Please design the link between a small gearmotor's shaft and the cap that it drives, in a toy made 200,000 times a year. Positions are along the shaft from the ball's centre.

The motor's face is at 15.2 mm, and its 4 mm bush ends at 15.9. The shaft is 3 mm, with a flat leaving 2.5 mm from 16.7 to its end at 20.4. The cap has a hexagonal socket, 6.2 mm across flats, that starts at 17.6 mm and is pulled off now and then.

The drum closes round your part in two halves. It leaves a 7.6 mm bore up to 16.35 mm, then 6 mm up to 17.2, then 9.6 mm to its end at 21. The drum turns with the motor's body, so it runs round your part at 400 rpm, dry. Stall torque is 22 mN m. The part must stay in the drum when the cap is off.

Acetal runs dry against the drum and is strong enough for the shaft's flat. At stall, 22 N mm pressed on half of a 2.2 mm flat, 3.5 mm long, peaks near 15 MPa.

A 7.2 mm flange, 0.8 mm thick, sits behind the drum's 6 mm hole and keeps the part in. A 5.6 mm neck passes that hole with 0.2 mm all round. Beyond it the hexagon, 6 mm across flats, runs from 17.4 to 21 mm, flush with the drum's end, with a 0.3 mm chamfer to find the socket.

The D-bore goes right through with 0.1 mm of play. A 4.3 mm recess clears the motor's bush, and a cone after it leads the shaft in. It is injection moulded, with a core pin for the bore.

The part in CadQuery (millimetres):

```python
"""Coupler. It slides on the shaft's flat, and its flange keeps it in the drum when the cap is off."""

import math

import cadquery as cq

JOURNAL_END = 21
LEAD_IN = 0.3
NEST_PLAY = 0.1
RUN_PLAY = 0.2
FLANGE_D = 7.2
COUPLER_POCKET = 16.35
MOTOR_FACE = 15.2
BUSH_D = 4
BUSH_LENGTH = 0.7
SHAFT_D = 3
SHAFT_FLAT = 2.5
FLAT_START = 1.5
COUPLER_D, COUPLER_FLANGE, D_PLAY = 5.6, 0.8, 0.1
HEX_AF = 6
HEX_START = 17.4
HOOK_PLAY = 0.15

start = COUPLER_POCKET - RUN_PLAY - COUPLER_FLANGE
coupler = (
    cq.Workplane("XY", origin=(0, 0, HEX_START))
    .polygon(6, HEX_AF / math.cos(math.pi / 6))
    .extrude(JOURNAL_END - HEX_START)
    .faces(">Z")
    .chamfer(LEAD_IN)
)
base = cq.Workplane("XY", origin=(0, 0, start))
coupler = coupler.union(base.circle(COUPLER_D / 2).extrude(HEX_START - start))
coupler = coupler.union(base.circle(FLANGE_D / 2).extrude(COUPLER_FLANGE))

# clears the gearbox's bush, and leads the shaft in
bush_r, bush_end = BUSH_D / 2 + HOOK_PLAY, MOTOR_FACE + BUSH_LENGTH + NEST_PLAY
bush = (
    cq.Workplane("XZ")
    .polyline([
        (0, start),
        (bush_r, start),
        (bush_r - 0.05, bush_end),
        (SHAFT_D / 2 + LEAD_IN, bush_end),
        (SHAFT_D / 2 + D_PLAY, MOTOR_FACE + FLAT_START + RUN_PLAY),
        (0, MOTOR_FACE + FLAT_START + RUN_PLAY),
    ])
    .close()
    .revolve(360, (0, 0, 0), (0, 1, 0))
)

# D-bore for the N20 shaft
d_profile = (
    cq.Sketch()
    .circle((SHAFT_D + D_PLAY) / 2)
    .push([(0, SHAFT_FLAT + D_PLAY / 2)])
    .rect(SHAFT_D, SHAFT_D, mode="s")
    .reset()
)
bore = base.placeSketch(d_profile).extrude(JOURNAL_END)

result = coupler.cut(bush).cut(bore)
```
